Two AA cells lie side by side in a toy's battery box, facing opposite ways. At one end wall they must be joined in series. Sizes start from the middle between the cells, at the underside of the box's roof.

- Cell axes: 7.4 mm to each side, 7.7 mm down.
- Behind each cell the wall has a slot for a plate, 12.3 mm wide and 0.6 mm deep, open below. The box's door is 15.2 mm down.
- Between the slots the way is free from 11 mm down.
- Above each slot the 1.8 mm roof has an opening of 3.4 × 1 mm.
- Plus side: a lip stands 1.8 mm off the wall to keep reversed cells away. Pips are at least 1 mm high and must touch.
- Minus side: a spring, 4.2 mm inside, is soldered on and presses with 3 N.
- Current: 0.45 A, 1.1 A at stall.
- 100,000 a year.

This is a job for stamped strip: 0.4 mm steel, nickel-plated so that it makes good contact and takes solder. One piece carries both plates, which saves a wire and two joints.

Each plate is 12 mm wide and 13.5 mm high and slides up into its slot. A strap 2.4 mm high joins them along the bottom edge, where the way between the slots is free. A tag 3 mm wide goes up through the roof from each plate and is bent over, so no other fastener is needed.

A dimple 0.7 mm high stands on each cell's axis. On the plus side its top is 1.1 mm from the wall, 0.7 mm behind the lip. A 1 mm pip reaches it, and the flat end of a reversed cell does not. On the minus side the same dimple, 4 mm across at its foot, centres the 4.2 mm spring for soldering. One punch shape serves both.

The model, in CadQuery:

```python
"""Bridge contact. A dimple on each cell's axis meets the pip or centres the spring. The tag goes through the roof and is bent over it.
It lies flat: y is up in the toy, and z points from the wall to the cells. The origin is midway between the cells, at the plates' lower edge,
13.6 mm below the underside of the roof. BAY_ROOF, CELL_Z and CONTACT_Z are heights over the ground the toy stands on, where that underside is at 45.2."""

import math
import cadquery as cq

BAY_ROOF = 47
CELL_X = 7.4
CELL_Z = 37.5
CONTACT_T, CONTACT_WIDTH, CONTACT_Z, CONTACT_STRAP = 0.4, 12, (31.6, 45.1), 2.4
CONTACT_TAG, DIMPLE = (3, 4), (2.6, 0.7)  # tag: wide, long where it lies on the roof; dimple: across its top, high


def contact_places(bridge):
    return (-CELL_X, CELL_X) if bridge else (0,)


def contact_outline(bridge, tag):
    """A plate for each cell, with a tag that stands so high over it; a strap joins the two of the bridge."""
    half, neck, top = CONTACT_WIDTH / 2, CONTACT_TAG[0] / 2, CONTACT_Z[1] - CONTACT_Z[0]
    plate = [(half, 0), (half, top), (neck, top), (neck, top + tag), (-neck, top + tag), (-neck, top), (-half, top), (-half, 0)]
    if not bridge:
        return plate
    right = [(CELL_X + x, y) for x, y in (*plate[:-1], (-half, CONTACT_STRAP))]
    return [*right, *((-x, y) for x, y in reversed(right))]


def tag_lengths():
    """Of a tag: straight through the roof, round its bend, and on the roof."""
    return BAY_ROOF - CONTACT_Z[1] - CONTACT_T, math.pi / 2 * 1.5 * CONTACT_T, CONTACT_TAG[1] - 2 * CONTACT_T


bridge = True
bent = True

(across, high), (straight, _, flat) = DIMPLE, tag_lengths()
start = CONTACT_Z[1] - CONTACT_Z[0] + straight
outer, inner, bend = 2 * CONTACT_T, CONTACT_T, math.sqrt(0.5)
tag = (
    cq.Workplane("YZ")
    .moveTo(start, 0)
    .threePointArc((start + outer * bend, outer - outer * bend), (start + outer, outer))
    .lineTo(start + outer, outer + flat)
    .lineTo(start + inner, outer + flat)
    .lineTo(start + inner, outer)
    .threePointArc((start + inner * bend, outer - inner * bend), (start, outer - inner))
    .close()
    .extrude(CONTACT_TAG[0] / 2, both=True)
)

contact = cq.Workplane("XY").polyline(contact_outline(bridge, straight if bent else sum(tag_lengths()))).close().extrude(CONTACT_T)
for x in contact_places(bridge):
    dimple = cq.Workplane(obj=cq.Solid.makeCone(across / 2 + high, across / 2, high, cq.Vector(x, CELL_Z - CONTACT_Z[0], 0)))
    contact = contact.union(dimple.translate((0, 0, CONTACT_T))).cut(dimple)
    if bent:
        contact = contact.union(tag.translate((x, 0, 0)))

result = contact
```
